Design the floor of a small wooden torso that holds a smouldering coil; ten a year. Datum: centre of its top face, x right, y rearward.

- Walls meet it at x = ±75 and y = -75; a door shuts against it at y = 75.
- A steel drawer 123 wide slides rearward on it. A lug under the drawer, 2.5 deep, lies at y = -48 to -32 near the middle. It must be stopped after 100 mm, against 20 N. The drawer's underside needs air.
- Two guide strips (x = ±62 to ±75, y = -38 to 68) and a front cleat (84 long, y = -75 to -61) sit 2 mm deep in it. Their 2.5 mm screws come from below at (±70, -8), (±70, 42) and (±24, -70).
- Four 4 x 60 screws with 8 mm heads go down at (±55, -14) and (±55, 34), through 28 mm of boards below, and need 15 mm in the blocks under them.

The long screws limit the thickness: 60 - 28 - 15 leaves 17 mm. I take 14 mm cedar board, which puts 18 mm of screw in the blocks.

One routed window does two jobs. It is 90 x 124 mm, from y = -56 to 68, so it airs the drawer and gives the lug a free path. Its rear edge is the stop: the lug's rear edge starts at -32 and meets it after 100 mm. That leaves a sill 7 mm wide. With 20 N at mid-span it sees 20 x 90 / 4 = 450 N mm on 14 x 7² / 6 = 114 mm³, about 4 MPa, provided the grain runs along x.

Beside the window the drawer still slides on 16.5 mm of wood each side. The long screws are therefore countersunk from above, and the six short ones from below. The housings are 2 mm deep with 0.2 mm of play, and the cutter runs on at their inner corners so that square strips seat fully.

The model, in build123d:

```python
"""Torso floor. The origin is the centre of its underside; the top face, the brief's datum, is at z = 14."""

import math
from collections import namedtuple
from build123d import *

Screw = namedtuple("Screw", "d length head clear pilot")  # pilot: 0.6 d in softwood, 0.7 d in the beech stool
CHEST_SCREW = Screw(2.2, 16, 4.2, 2.4, 1.4)
HEAD_SCREW = CHEST_SCREW._replace(length=19)
BOARD_SCREW = CHEST_SCREW._replace(length=25)
FLOOR_SCREW = Screw(2.5, 25, 5, 2.7, 1.4)
SPINE_SCREW = Screw(4, 60, 8, 4.2, 2.5)
LINER_SCREW = Screw(2.9, 19, 5.5, 3.2, 1.8)
BUTTON_SCREW = LINER_SCREW
TEE_SCREW = Screw(3, 12, 6, 3.2, 1.8)
HINGE_SCREW = Screw(2, 8, 4, 2.3, 1.3)
RAIL_SCREW = Screw(3, 20, 6, 3.2, 2.1)
SLAT_SCREW = RAIL_SCREW._replace(length=30)
CLAMP_SCREW = Screw(4, 40, 8, 4.5, None)
Washer = namedtuple("Washer", "bore d t")
M4_WASHER = Washer(4.3, 9, 0.8)
BUTTON_WASHER = Washer(3.2, 7, 0.5)
PILOT_EXTRA = 1  # a pilot runs this far past its screw's tip
DRILL_POINT = 118
SEAT_Z = 221
SLAT_W = 32
SLAT_GAP = 17
SLAT_COUNT = 5
STOOL_T = 16  # legs, bearers and slats
BEARER_W = 26
LEG_W, LEG_LEAN, LEG_SPREAD = 24, 40, 190
INNER_LEG_X = 49
RAIL_T = 9
RAIL_UP = 49
RUNG_D = 12
RUNG_SEAT = 10
RIVET_HOLE = 4.2
DOWEL_D = 10
DOWEL_L = 40
DOWEL_PLAY = 0.4
BUTTON_T = 6
BUTTON_OFF = 20
GLUE = 0.1  # play of a glued round seat
LEAD_IN = 0.7  # chamfer at the mouth of a seat
STOOL_STEP = STOOL_T + M4_WASHER.t
OUTER_LEG_X = INNER_LEG_X + STOOL_STEP
INNER_BEARER_X, OUTER_BEARER_X = INNER_LEG_X - STOOL_STEP, OUTER_LEG_X + STOOL_STEP
PIVOT_Z = SEAT_Z - STOOL_T - BEARER_W / 2
LEG_L = PIVOT_Z / math.cos(math.radians(LEG_LEAN))  # foot to top pivot
LEG_CROSS = LEG_SPREAD / 2 / math.sin(math.radians(LEG_LEAN))
PIVOT_Y = (LEG_L - LEG_CROSS) * math.sin(math.radians(LEG_LEAN))
SLAT_Y = [(k - SLAT_COUNT // 2) * (SLAT_W + SLAT_GAP) for k in range(SLAT_COUNT)]
BEARER_X = [-OUTER_BEARER_X, -INNER_BEARER_X, INNER_BEARER_X, OUTER_BEARER_X]
BOARD = 14
ROOM, ROOM_H = 150, 188  # inside of the torso, square in plan
WAIST = 85
CHEST_T = 6
CLEAT, CLEAT_L = 14, 84
HOUSING, HOUSING_PLAY, HOUSING_R = 2, 0.2, 2.5  # each cleat is let into both its plates; the cutter runs on at the corners
INSET = 5  # screws from the edge of a plate
HOLE_PITCH, CROSS_PITCH = 32, 24  # along a cleat, on its two faces
POST_H = 137  # middle of the corner posts
SHOULDER_Z = 458
BLOCK_T = 9
WAIST_WINDOW = (90, 124)
WINDOW_R = 10
HIP_H = 47
HIP_X, HIP_FRONT = 55, -42
SPINE_Y = (-14, 34)  # the long screws through floor, waist and pelvis
FLOOR_Z = SEAT_Z + HIP_H + 3 * BOARD
HALF = ROOM / 2
DOOR_T = 9
BACK = HALF + DOOR_T
HINGE_H = (110, 166)
HINGE_T = 0.8
HINGE_HOLES = [(6, -8), (6, 8)]
LINER_T = 0.4
RUNNER_X = 62
RUNNER_H = 17
RUNNER_Y = (-38, 68)
RUNNER_SIDE_Y, RUNNER_FLOOR_Y, RUNNER_GUARD_Y = (-20, 20), (-8, 42), (-30, 54)  # their screws
LINER_DROP = 8
LINER_HOLES = [(x, y) for x in (-32, 32) for y in (-26, 26)]
SILL_Y = 68  # rear edge of the floor's window, which airs the drawer's underside and stops its lug
NECK_HOLE = 6.6
TEE_T = 1.5
TEE_HOLE = 8.5
TEE_PCD = 17.5
PLATE = 9
FACE, HEAD_DEPTH = 128, 85
HEAD_CLEAT_L, HEAD_CROSS_PITCH = 98, 41
LEG = 40
UPPER_ARM_L, FOREARM_L, THIGH_L, SHIN_L = 195, 180, 155, 205
HAND_L = 66
HAND_T = 14
HAND_HOLES = (25, 31)
WIRE, LOOP_BORE, EYE_PILOT = 2.5, 6, 1.6  # screw eyes
EYE_SHANK, SHOULDER_SHANK, FOOT_SHANK, THREADED = 25, 20, 16, 0.7  # longest in end grain; and the share of a shank that is threaded
HOME, PROUD = 7.5, 9.5  # middle of a screw eye's loop above the wood
EYES_OUT = {"shoulder": (HOME, PROUD), "elbow": (PROUD, PROUD), "wrist": (HOME, HOME),
            "hip": (HOME, HOME), "knee": (HOME, PROUD), "ankle": (HOME, HOME)}  # each joint's upper and lower eye
LOOP_R = (LOOP_BORE + WIRE) / 2
SIDES = (-1, 1)
Bore = namedtuple("Bore", "at along d depth sink", defaults=[0])
Housing = namedtuple("Housing", "at turn length width", defaults=[CLEAT])  # at: the middle of its mouth on the plate's edge; it runs in along y, turned so far
X, Y, Z = Vector(1, 0, 0), Vector(0, 1, 0), Vector(0, 0, 1)


def pilot(at, along, screw, through):
    """The pilot for a screw that has first passed through so much."""
    return Bore(at, along, screw.pilot, screw.length - through + PILOT_EXTRA)


def clearance(spots, t, screw, sunk=False):
    """Holes down through a plate of thickness t."""
    return [Bore((x, y, t), -Z, screw.clear, t + 1, screw.head * sunk) for x, y in spots]


def grid(xs, ys):
    return [(x, y) for y in ys for x in xs]


def pair(size):
    return (-size, size)


def cleat_holes(pitches, cross):
    return ([pilot((x, INSET, -HOUSING), Z, BOARD_SCREW, BOARD - HOUSING) for x in pitches]
            + [pilot((x, -HOUSING, INSET), Y, BOARD_SCREW, BOARD - HOUSING) for x in pair(cross)])


def loop_height(shank):
    """From the end of a screw eye's thread to the middle of its loop."""
    return (1 - THREADED) * shank + WIRE / 2 + LOOP_R


def eye_holes(at, along, out, shank=EYE_SHANK):
    """A seat as deep as a screw eye's plain shank goes in, and the pilot for its thread; both are wetted with epoxy."""
    seat = loop_height(shank) - out
    return [Bore(at, along, WIRE + GLUE, seat), Bore(Vector(at) + along * seat, along, EYE_PILOT, THREADED * shank + PILOT_EXTRA)]


def bar_holes(length, above, below):
    return eye_holes((0, 0, 0), -Z, EYES_OUT[above][1]) + eye_holes((0, 0, -length), Z, EYES_OUT[below][0])


def rivet_holes(*places):
    return [Bore((x, 0, STOOL_T), -Z, RIVET_HOLE, STOOL_T + 1) for x in places]


def rung_seat(piece):
    face = INNER_FACE[piece]
    return Bore((LEG_L, 0, face), -Z if face else Z, RUNG_D + GLUE, RUNG_SEAT, RUNG_D + GLUE + 2 * LEAD_IN)


def ends(half, length, turn=0):
    """Housings in two opposite edges."""
    return [Housing(Vector(0, -half).rotate(Axis.Z, angle), angle, length) for angle in (turn, turn + 180)]


INNER_FACE = {"face plate": 0, "head back": 0, "head side": 0, "left head side": PLATE, "head top": 0, "head floor": PLATE,
              "chest plate": 0, "catch side": BOARD, "hinge side": 0, "torso top": 0, "torso floor": BOARD,
              "inner leg": 0, "left inner leg": STOOL_T, "outer leg": STOOL_T, "left outer leg": 0}
RIM, HEAD_RIM, HEAD_END = HALF - INSET, FACE / 2 - INSET, HEAD_DEPTH / 2 - INSET
THREE = (-HOLE_PITCH, 0, HOLE_PITCH)
FRONT_SPOTS = grid(pair(CROSS_PITCH), [-RIM])
LID_SPOTS = FRONT_SPOTS + grid(pair(RIM), pair(CROSS_PITCH))
FLOOR_SPOTS = FRONT_SPOTS + grid(pair(RIM), RUNNER_FLOOR_Y)
TEE_SPOTS = [(place.position.X, place.position.Y) for place in PolarLocations(TEE_PCD / 2, 3).local_locations]
RUNNER_MIDDLE = (RUNNER_H - HOUSING) / 2
RUNNER_T = RUNNER_H + HOUSING
SPINE_SPOTS = grid(pair(HIP_X), SPINE_Y)
CROWN_SPOTS = grid(pair(HEAD_CROSS_PITCH), pair(HEAD_END))
CLAMP_SPOTS = grid(pair(HAND_HOLES[0] / 2), [-HAND_L / 2 + z for z in pair(HAND_HOLES[1] / 2)])
SIDE_HOLES = (clearance(grid(RUNNER_SIDE_Y, [RUNNER_MIDDLE]) + grid(pair(HOLE_PITCH), [ROOM_H - INSET])
                        + grid([-RIM], [POST_H + z for z in pair(CROSS_PITCH)]), BOARD, BOARD_SCREW)
              + [Bore((0, SHOULDER_Z - FLOOR_Z, BOARD), -Z, EYE_PILOT, BOARD + 1)])
HEAD_SIDE_HOLES = clearance(grid(pair(HEAD_END), pair(HEAD_CROSS_PITCH)), PLATE, HEAD_SCREW)
SLAT_HOLES = clearance(grid(BEARER_X, [0]), STOOL_T, SLAT_SCREW, sunk=True)
BEARER_PILOTS = [pilot((y, BEARER_W / 2, STOOL_T / 2), -Y, SLAT_SCREW, STOOL_T) for y in SLAT_Y]
BUTTON_STACK = BUTTON_T + 2 * BUTTON_WASHER.t
RAIL_PILOT = pilot((RAIL_UP, LEG_W / 2, STOOL_T / 2), -Y, RAIL_SCREW, RAIL_T)
HOLES = {
    "face plate": clearance(grid(THREE, pair(HEAD_RIM)) + grid(pair(HEAD_RIM), THREE), PLATE, HEAD_SCREW),
    "head back": clearance(grid(pair(HOLE_PITCH), pair(HEAD_RIM)) + grid(pair(HEAD_RIM), pair(HOLE_PITCH)), PLATE, HEAD_SCREW),
    "head side": HEAD_SIDE_HOLES,
    "left head side": HEAD_SIDE_HOLES,
    "head top": clearance(CROWN_SPOTS, PLATE, HEAD_SCREW),
    "head floor": clearance(CROWN_SPOTS, PLATE, HEAD_SCREW) + [Bore((0, 0, PLATE), -Z, NECK_HOLE, PLATE + 1)],
    "head cleat": cleat_holes(pair(HOLE_PITCH), HEAD_CROSS_PITCH),
    "chest plate": clearance(grid(THREE, (INSET, ROOM_H - INSET)) + grid(pair(RIM), [POST_H + z for z in THREE]), CHEST_T, CHEST_SCREW),
    "back door": [pilot((HALF - x, h + y, 0), Z, HINGE_SCREW, HINGE_T + PILOT_EXTRA / 2) for h in HINGE_H for x, y in HINGE_HOLES],
    "catch side": (SIDE_HOLES + eye_holes((0, SHOULDER_Z - FLOOR_Z, 0), Z, EYES_OUT["shoulder"][0], SHOULDER_SHANK)[:1]
                   + [pilot((BACK, POST_H, BOARD / 2), -X, BUTTON_SCREW, BUTTON_STACK)]),
    "hinge side": (SIDE_HOLES + eye_holes((0, SHOULDER_Z - FLOOR_Z, BOARD), -Z, EYES_OUT["shoulder"][0], SHOULDER_SHANK)[:1]
                   + [pilot((BACK, h + y, x), -X, HINGE_SCREW, HINGE_T) for h in HINGE_H for x, y in HINGE_HOLES]),
    "torso top": (clearance(LID_SPOTS, BOARD, BOARD_SCREW) + [Bore((0, 0, BOARD), -Z, TEE_HOLE, BOARD + 1)]
                  + [pilot((x, y, BOARD), -Z, TEE_SCREW, TEE_T) for x, y in TEE_SPOTS]
                  + [pilot((x, y, 0), Z, LINER_SCREW, LINER_DROP + LINER_T) for x, y in LINER_HOLES]),
    "torso floor": (clearance(SPINE_SPOTS, BOARD, SPINE_SCREW, sunk=True)
                    + [Bore((x, y, 0), Z, FLOOR_SCREW.clear, BOARD + 1, FLOOR_SCREW.head) for x, y in FLOOR_SPOTS]),
    "runner": ([Bore((RIM, y, z), along, FLOOR_SCREW.pilot, RUNNER_T / 2 + PILOT_EXTRA)  # right through, half from each face
                for z, along in ((RUNNER_T, -Z), (0, Z)) for y in RUNNER_FLOOR_Y + RUNNER_GUARD_Y]
               + [Bore((HALF + HOUSING, y, RUNNER_T / 2), -X, BOARD_SCREW.pilot, HALF + HOUSING - RUNNER_X + 1) for y in RUNNER_SIDE_Y]),
    "turn button": clearance([(0, 0)], BUTTON_T, BUTTON_SCREW),
    "cleat": cleat_holes(pair(HOLE_PITCH), CROSS_PITCH),
    "top cleat": cleat_holes([0], CROSS_PITCH),
    "shoulder block": [Bore((0, 0, BLOCK_T), -Z, EYE_PILOT, BLOCK_T + 1)],
    "waist board": clearance(SPINE_SPOTS, BOARD, SPINE_SCREW),
    "pelvis board": clearance(SPINE_SPOTS, BOARD, SPINE_SCREW),
    "hip block": ([pilot((0, y - HIP_FRONT, HIP_H), -Z, SPINE_SCREW, 3 * BOARD) for y in SPINE_Y]
                  + eye_holes((0, 0, LEG / 2), Y, EYES_OUT["hip"][0]) + [Bore((0, -HIP_FRONT, 0), Z, DOWEL_D + GLUE, DOWEL_L / 2 + PILOT_EXTRA)]),
    "upper arm": bar_holes(UPPER_ARM_L, "shoulder", "elbow"),
    "forearm": bar_holes(FOREARM_L, "elbow", "wrist"),
    "thigh": bar_holes(THIGH_L, "hip", "knee"),
    "shin": bar_holes(SHIN_L, "knee", "ankle"),
    "palm": [Bore((x, -HAND_T / 2, z), Y, CLAMP_SCREW.clear, HAND_T + 1) for x, z in CLAMP_SPOTS] + eye_holes((0, 0, 0), -Z, EYES_OUT["wrist"][1]),
    "jaw": [Bore((x, -HAND_T / 2, z), Y, CLAMP_SCREW.d + GLUE, HAND_T + 1) for x, z in CLAMP_SPOTS],
    "foot": eye_holes((0, 0, 0), -Z, EYES_OUT["ankle"][1], FOOT_SHANK),
    **{leg: [*rivet_holes(LEG_CROSS), rung_seat(leg), RAIL_PILOT] for leg in ("inner leg", "left inner leg")},
    **{leg: [*rivet_holes(LEG_CROSS, LEG_L), RAIL_PILOT] for leg in ("outer leg", "left outer leg")},
    "inner bearer": BEARER_PILOTS + [pilot((PIVOT_Y + BUTTON_OFF, -RUNG_D / 2, STOOL_T / 2), Y, BUTTON_SCREW._replace(pilot=RAIL_SCREW.pilot), BUTTON_STACK)],
    "outer bearer": BEARER_PILOTS + rivet_holes(-PIVOT_Y),
    "seat slat": SLAT_HOLES,
    "middle slat": SLAT_HOLES + [Bore((x, 0, STOOL_T), -Z, DOWEL_D + DOWEL_PLAY, STOOL_T + 1, DOWEL_D + DOWEL_PLAY + 2 * LEAD_IN) for x in pair(HIP_X)],
    "front rail": clearance(grid(pair(INNER_LEG_X), [0]), RAIL_T, RAIL_SCREW, sunk=True),
    "rear rail": clearance(grid(pair(OUTER_LEG_X), [0]), RAIL_T, RAIL_SCREW, sunk=True),
}
ROOF_HOUSING, FRONT_HOUSING = Housing((0, ROOM_H), 180, CLEAT_L), Housing((0, -HALF), 0, CLEAT_L)
POST_HOUSINGS = [Housing((s * HALF, POST_H), s * 90, CLEAT_L) for s in SIDES]
RUNNER_L, RUNNER_AT = RUNNER_Y[1] - RUNNER_Y[0], sum(RUNNER_Y) / 2
HOUSINGS = {
    **dict.fromkeys(("face plate", "head back"), ends(FACE / 2, HEAD_CLEAT_L) + ends(FACE / 2, HEAD_CLEAT_L, 90)),
    **dict.fromkeys(("head side", "left head side"), ends(HEAD_DEPTH / 2, HEAD_CLEAT_L, 90)),
    **dict.fromkeys(("head top", "head floor"), ends(HEAD_DEPTH / 2, HEAD_CLEAT_L)),
    **dict.fromkeys(("catch side", "hinge side"), [Housing((RUNNER_AT, 0), 0, RUNNER_L, RUNNER_H), ROOF_HOUSING, POST_HOUSINGS[0]]),
    "chest plate": [Housing((0, 0), 0, WAIST + 2 * CLEAT), ROOF_HOUSING, *POST_HOUSINGS],  # the lowest runs right across
    "torso top": [FRONT_HOUSING, *ends(HALF, CLEAT_L, 90)],
    "torso floor": [FRONT_HOUSING, *[Housing((s * HALF, RUNNER_AT), s * 90, RUNNER_L, HALF - RUNNER_X) for s in SIDES]],
}


def drills(piece):
    """What the drills take out of a piece, with their points and countersinks."""
    with BuildPart(mode=Mode.PRIVATE) as cuts:
        for hole in HOLES[piece]:
            r, rim = hole.d / 2, max(hole.d, hole.sink) / 2
            point = r / math.tan(math.radians(DRILL_POINT / 2))
            across = Plane(hole.at, z_dir=hole.along)
            with BuildSketch(Plane(hole.at, x_dir=across.x_dir, z_dir=-across.y_dir)):
                Polygon((0, 0), (rim, 0), *[(r, rim - r)] * (rim > r), (r, hole.depth), (0, hole.depth + point), align=None)
            revolve(axis=Axis(hole.at, hole.along))
    return cuts.part


def housings(piece):
    """What the router takes out of a plate's inner face for its cleats."""
    with BuildPart(mode=Mode.PRIVATE) as cuts:
        with BuildSketch(Plane.XY.offset(INNER_FACE[piece])):
            for housing in HOUSINGS[piece]:
                length, width = housing.length + 2 * HOUSING_PLAY, housing.width + HOUSING_PLAY
                with Locations(Location(housing.at, housing.turn)):
                    Rectangle(length, 2 * width)
                    with Locations(*grid(pair(length / 2 - HOUSING_R), [width])):
                        Circle(HOUSING_R)
        extrude(amount=HOUSING, both=True)
    return cuts.part


with BuildPart() as floor:
    with BuildSketch():
        Rectangle(ROOM, ROOM)
        with Locations((0, SILL_Y - WAIST_WINDOW[1] / 2)):
            RectangleRounded(*WAIST_WINDOW, WINDOW_R, mode=Mode.SUBTRACT)
    extrude(amount=BOARD)
    add(housings("torso floor"), mode=Mode.SUBTRACT)
    add(drills("torso floor"), mode=Mode.SUBTRACT)

result = floor.part
```
